In a micro servo's reduction train, one gear shares the output's shaft but must spin independently of it. The shaft there is Ø1.4 steel. The gear rests on a Ø2 shoulder, our datum, and the output gear's underside is 3.2 mm above.

On a parallel axis 6.1 mm away, a 10-tooth pinion drives it (module 0.25, 20°, shift 0.15, tip Ø3.12, from -0.25 to 1.15); reduce 3.9:1. On that same axis it drives a 30-tooth wheel, module 0.3, 20°, shift 0.053, tip Ø9.5, from 1.15 to 2.95; reduce 3:1. The case wall is at radius 5.12 up to 1.15.

At stall it transmits 24 mN·m, with 16 N on the upper mesh. It runs at up to 1,100 rpm in both directions, greased, in damp air. Plan for 500,000 a year.

With 39 teeth the lower wheel is Ø10 over its tips and clears the case by 0.12 mm. It may be only 0.9 mm thick, because the next wheel on the neighbouring axis passes 0.25 mm above it.

A 10-tooth pinion follows from the 3:1 step. It runs from 0.9 to 3.1 mm, past both ends of the 1.8 mm face it drives, and stops 0.1 mm below the output gear, so the gear is free endways.

The bore sets the limit in the middle: Ø1.43 on the Ø1.4 shaft leaves 0.57 mm of plastic under the pinion's roots. I therefore mould wheel and pinion as one piece in acetal, which slides on steel with little grease and changes size little in damp air. The bore has a small chamfer at the bottom that clears the shoulder's corner, and three wells under the wheel hide the gate stubs.

CAD program (FreeCAD, mm):

```python
"""Second gear."""

import math
import FreeCAD as App
import Part
from FreeCAD import Vector

UPPER_SEAM = 14.7
STACK_CENTRES = 6.1
MOTOR_CENTRES = 5.8
MESHES = [
    (0.2, 9, 49, 0.6, 1.19, 5, MOTOR_CENTRES),
    (0.25, 10, 39, 0.15, 1.56, 5, STACK_CENTRES),
    (0.3, 10, 30, 0.3, 1.9, 4.75, STACK_CENTRES),
    (0.4, 7, 22, 0.55, 1.95, 4.92, STACK_CENTRES),
]
PRESSURE_ANGLE, BACKLASH, ROOT_ROUND = 20, 0.1, 0.35  # backlash and height of the round root in modules
TIP_ROOM = 0.06  # under every tooth tip
WHEEL_FACE = [0.8, 0.9, 1.8, 3.5]  # first, second, third and output wheel
BOSS_H = 0.2
WHEEL_GAP = 0.25
WHEEL_Z = [UPPER_SEAM + BOSS_H + sum(WHEEL_FACE[:k]) + k * WHEEL_GAP for k in range(len(WHEEL_FACE))]
END_FLOAT, RUN = 0.1, 0.03  # play of a loose gear along its shaft and in its bore, which a lapped core pin holds to 0.01
GATES, GATE_CIRCLE_R, WELL_D, WELL_DEEP = 3, 2.8, 1.2, 0.3  # wells under the wheels hide the stubs of the gates
STEM_D = 1.4


def polar(r, angle):
    return Vector(r * math.cos(angle), r * math.sin(angle), 0)


def involute(angle):
    return math.tan(angle) - angle


def gear_outline(module, teeth, shift, root, tip, first):
    """Involute teeth with round roots, between two radii; the first tooth points along the angle first."""
    pressure, pitch = math.radians(PRESSURE_ANGLE), math.tau / teeth
    base, foot = module * teeth / 2 * math.cos(pressure), root + ROOT_ROUND * module
    thick = (math.pi / 2 + 2 * shift * math.tan(pressure) - BACKLASH / 2) / teeth + involute(pressure)
    start = max(base, foot)
    flank = [(r, thick - involute(math.acos(base / r))) for r in (start + (tip - start) * (k / 4) ** 1.5 for k in range(5))]
    low = flank[0][1]
    edges = []
    for k in range(teeth):
        turn = math.radians(first) + k * pitch
        rise = [polar(r, turn - half) for r, half in flank]
        fall = [polar(r, turn + half) for r, half in reversed(flank)]
        rising, falling = Part.BSplineCurve(), Part.BSplineCurve()
        rising.interpolate(rise)
        falling.interpolate(fall)
        if base > foot:
            edges.append(Part.LineSegment(polar(foot, turn - low), rise[0]).toShape())
        edges.append(rising.toShape())
        edges.append(Part.Arc(rise[-1], polar(tip, turn), fall[0]).toShape())
        edges.append(falling.toShape())
        if base > foot:
            edges.append(Part.LineSegment(fall[-1], polar(foot, turn + low)).toShape())
        edges.append(Part.Arc(polar(foot, turn + low), polar(root, turn + pitch / 2), polar(foot, turn + pitch - low)).toShape())
    return Part.Face(Part.Wire(edges))


def pinion_outline(mesh, toward):
    """A tooth points toward the wheel that it drives."""
    module, teeth, _, shift, tip, wheel_tip, centres = MESHES[mesh]
    return gear_outline(module, teeth, shift, centres - wheel_tip - TIP_ROOM, tip, toward)


def wheel_outline(mesh, toward):
    """A gap faces the pinion; the shift is what the centres leave over."""
    module, small, teeth, small_shift, small_tip, tip, centres = MESHES[mesh]
    pressure = math.radians(PRESSURE_ANGLE)
    working = math.acos(module * (small + teeth) / 2 * math.cos(pressure) / centres)
    shift = (involute(working) - involute(pressure)) * (small + teeth) / 2 / math.tan(pressure) - small_shift
    return gear_outline(module, teeth, shift, centres - small_tip - TIP_ROOM, tip, toward + 180 / teeth)


mesh = 1
toward_pinion = 0
top = WHEEL_Z[3] - END_FLOAT
bore = STEM_D + RUN

high = top - WHEEL_Z[mesh]
wheel = wheel_outline(mesh, toward_pinion).extrude(Vector(0, 0, WHEEL_FACE[mesh]))
pinion = pinion_outline(mesh + 1, 0 if mesh == 1 else 180).extrude(Vector(0, 0, high - WHEEL_FACE[mesh]))
pinion.translate(Vector(0, 0, WHEEL_FACE[mesh]))
gear = wheel.fuse(pinion).removeSplitter()

sink_r = bore / 2 + 0.1
gear = gear.cut(Part.makeCylinder(bore / 2, high))
gear = gear.cut(Part.makeCone(sink_r, 0, sink_r))  # 90 degrees
for k in range(GATES):
    gear = gear.cut(Part.makeCone(WELL_D / 2 + WELL_DEEP, WELL_D / 2, WELL_DEEP, polar(GATE_CIRCLE_R, k * math.tau / GATES)))

result = gear
Part.show(result)
```
